A motor unit must know its output angle to 2°, and it does so by a wheel that turns 15 times for each output turn and interrupts an infrared light fork. The wheel runs on a fixed 2 mm steel pin, between supports 4.2 mm apart, and is driven by a PA6 pinion of 10 teeth, module 0.4, profile shift +0.3, 8.4 mm away, which turns 3.2 times as fast. The fork's slot is 3 mm wide, centred 0.9 mm from one support, and reaches inward from 7.5 to 2.7 mm from the pin's axis; speed is up to 2,550 rpm in light grease, and 3,000 wheels are needed a year.

The ratio of 3.2 to a 10-tooth pinion makes 32 teeth. At 8.4 mm centres the profile shift is −0.3, and the tip diameter comes to 13.4 mm. That stays 0.8 mm clear of the slot's bottom.

Black acetal stops the light and runs well on steel and against PA6. Moulding gives teeth, windows and bore in one shot.

Twelve windows, each 15° wide with equal bars between, lie from 3.2 to 5 mm radius, where the fork looks. They give 12 × 15 = 180 periods per output turn. Counting two edges makes 360 counts, or 1°.

The toothed disc is 1.4 mm thick and has 0.8 mm of air on each side in the slot. A 4 mm hub extends it to 3.8 mm, which steadies it on the pin and leaves 0.2 mm at each support. The bore is 2.15 mm with a lead-in.

The part in CadQuery (millimetres):

```python
"""Encoder wheel, about the pin's axis.

z = 0 is the middle of the motor unit: the support nearer the middle of the fork's slot lies at z = -13, the other at z = -8.8.
"""

import math
import cadquery as cq

LEAD_IN = 0.3
DRAFT = 0.6
ENCODER = (32, 0.4, -0.3)
PRESSURE_ANGLE, BACKLASH = 20, 0.16  # degrees; modules
GEAR_BORE = 2.15
GEAR_HUB_D = 4
STAGE_1 = (-11.5, -9)
ENCODER_FACE = (-12.8, -11.4)
WINDOWS = 12
WINDOW_R = (3.2, 5)


def polar(r, angle):
    return r * math.cos(math.radians(angle)), r * math.sin(math.radians(angle))


def boss(d, z0, z1):
    """Feature: a drafted boss with its tip at z0 and its root at z1."""
    root_r = d / 2 + abs(z1 - z0) * math.tan(math.radians(DRAFT))
    return (
        cq.Workplane("XZ")
        .polyline([(0, z0), (d / 2, z0), (root_r, z1), (0, z1)])
        .close()
        .revolve(360, (0, 0), (0, 1))
    )


def teeth(gear, z):
    """Involute outline with a tooth on +x."""
    count, module, shift = gear
    alpha = math.radians(PRESSURE_ANGLE)
    pitch_r = module * count / 2
    base_r, tip_r, root_r = pitch_r * math.cos(alpha), pitch_r + module * (1 + shift), pitch_r - module * (1.25 - shift)
    involute = lambda a: math.tan(a) - a
    half = lambda r: math.degrees((math.pi / 2 + 2 * shift * math.tan(alpha) - BACKLASH / 2) / count + involute(alpha) - involute(math.acos(min(base_r / r, 1))))
    start_r = max(base_r, root_r)
    middle_r = (start_r + tip_r) / 2
    at = lambda r, side, k: polar(r, 360 * k / count + side * half(r))

    outline = cq.Workplane("XY", origin=(0, 0, z)).moveTo(*at(root_r, 1, -1))
    for k in range(count):
        outline = outline.lineTo(*at(root_r, -1, k))
        if start_r > root_r:
            outline = outline.lineTo(*at(start_r, -1, k))
        outline = (
            outline.threePointArc(at(middle_r, -1, k), at(tip_r, -1, k))
            .lineTo(*at(tip_r, 1, k))
            .threePointArc(at(middle_r, 1, k), at(start_r, 1, k))
        )
        if start_r > root_r:
            outline = outline.lineTo(*at(root_r, 1, k))
    return outline.close()


def toothed(gear, z0, z1):
    """Feature: a ring of teeth from z0 to z1."""
    return teeth(gear, z0).extrude(z1 - z0)


inner, outer = WINDOW_R
windows = cq.Workplane("XY", origin=(0, 0, ENCODER_FACE[0]))
for k in range(WINDOWS):
    windows = windows.polyline(
        [polar(r, (360 * k + side * 90) / WINDOWS) for r, side in ((inner, -1), (outer, -1), (outer, 1), (inner, 1))]
    ).close()
windows = windows.extrude(ENCODER_FACE[1] - ENCODER_FACE[0])

gear = (
    toothed(ENCODER, *ENCODER_FACE)
    .union(boss(GEAR_HUB_D, STAGE_1[1], ENCODER_FACE[1]))
    .cut(windows)
)

# a plain bore, with a lead-in at the encoder's face
result = (
    gear.faces(">Z")
    .workplane(origin=(0, 0, 0))
    .hole(GEAR_BORE)
    .faces("<Z")
    .edges(cq.selectors.NearestToPointSelector((0, 0, ENCODER_FACE[0])))
    .chamfer(LEAD_IN)
)
```
